A skimmer's pump is to suck in its own air, and this intake piece makes the suction. It plugs into the pump's eye, a bore 32 mm across at its inner end, 32.2 mm at its mouth and 11 mm deep; the pump's wheel turns 2 mm behind it. The eye's front face is the datum. The intake lies up to 178 mm under water, and the pump draws about 3,300 l/h of sea water. Up to 2,000 l/h of air arrives through a tube 10 mm across, and ozone, if used, through one of 6 mm; both come in from the side. The piece must pull out by hand for cleaning and not leak air at the joint. 300 are needed each year.

Air only enters if the pressure inside falls below the atmosphere's, and 178 mm of water stands against that with 1.8 kPa. A plain 24 mm bore would give 2.1 kPa, hardly more. I narrow the way to 18 mm: the water runs at 3.6 m/s and the pressure drops by 6.6 kPa. A rounded funnel leads in, and right behind the throat the bore steps out to 24 mm, where the air joins.

The air tube's hole is 10.3 mm, its centre 7 mm ahead of the datum. The ozone tube's hole, 41 degrees round, stops 18 mm from the axis and goes on as a 3 mm jet.

The piece is turned from PVC rod, 56 mm across. Its 31.8 mm spigot fills the eye's depth, and an O-ring of 2 mm cord, squeezed by about 22%, seals and holds it.

The part in FreeCAD (millimetres):

```python
"""Nozzle."""

import FreeCAD as App
import Part
from FreeCAD import Vector

NIPPLE_PLAY = 0.3
BREAK = 0.5
THIN_GROOVE_W = 2.65
OZONE_D = 6
PORT_FROM = 18
PORT_JET = 3
AIR_D = 10
WALL = 3
EYE_D, EYE_FROM, EYE_TO = 32, 29, 40
NOZZLE_D, NOZZLE_L, NOZZLE_EDGE, FUNNEL_D, FUNNEL_L, THROAT_D, THROAT_L = 56, 22, 4, 40, 7, 18, 2
MIXER_D = 24
PORT_Z = 7
OZONE_ANGLE = 41
NOZZLE_PLAY = 0.2
NOZZLE_GROOVE_D = 29


def rims(part, d, z):
    """The round edges of one diameter, at one height."""
    return [
        e for e in part.Edges
        if isinstance(e.Curve, Part.Circle) and abs(2 * e.Curve.Radius - d) < 1e-3 and abs(e.Curve.Center.z - z) < 1e-3
    ]


def drill(angle, d, r):
    """A pointed drill, inward to radius r at that angle."""
    point = Part.makeCone(0, d / 2, 0.3 * d, Vector(r - 0.3 * d, 0, PORT_Z), Vector(1, 0, 0))  # the drill's point
    shank = Part.makeCylinder(d / 2, NOZZLE_D, Vector(r, 0, PORT_Z), Vector(1, 0, 0))
    return point.fuse(shank).rotated(Vector(0, 0, 0), Vector(0, 0, 1), angle)


NOZZLE_HOLES = ((0, AIR_D + NIPPLE_PLAY, 0), (OZONE_ANGLE, OZONE_D + NIPPLE_PLAY, PORT_FROM), (OZONE_ANGLE, PORT_JET, 0))  # angle, diameter, radius at which it ends

spigot, back, throat = EYE_D - NOZZLE_PLAY, EYE_FROM - EYE_TO, NOZZLE_L - FUNNEL_L

head = Part.makeCylinder(NOZZLE_D / 2, NOZZLE_L)
head = head.makeFillet(NOZZLE_EDGE, rims(head, NOZZLE_D, NOZZLE_L))
head = head.makeChamfer(BREAK, rims(head, NOZZLE_D, 0))

stem = Part.makeCylinder(spigot / 2, -back, Vector(0, 0, back))
stem = stem.makeChamfer(BREAK, rims(stem, spigot, back))

bore = Part.makeCone(THROAT_D / 2, FUNNEL_D / 2, FUNNEL_L, Vector(0, 0, throat)).multiFuse([
    Part.makeCylinder(THROAT_D / 2, THROAT_L, Vector(0, 0, throat - THROAT_L)),
    Part.makeCylinder(MIXER_D / 2, throat - THROAT_L - back, Vector(0, 0, back)),
])

nozzle = head.fuse(stem).cut(bore)
nozzle = nozzle.makeFillet(3 * NOZZLE_EDGE, rims(nozzle, FUNNEL_D, NOZZLE_L))
nozzle = nozzle.makeFillet(WALL, rims(nozzle, THROAT_D, throat))

groove_at = Vector(0, 0, (back - THIN_GROOVE_W) / 2)
groove = Part.makeCylinder(spigot / 2, THIN_GROOVE_W, groove_at).cut(
    Part.makeCylinder(NOZZLE_GROOVE_D / 2, THIN_GROOVE_W, groove_at)
)
nozzle = nozzle.cut(groove)

for angle, d, r in NOZZLE_HOLES:
    nozzle = nozzle.cut(drill(angle, d, r))

result = nozzle
Part.show(result)
```
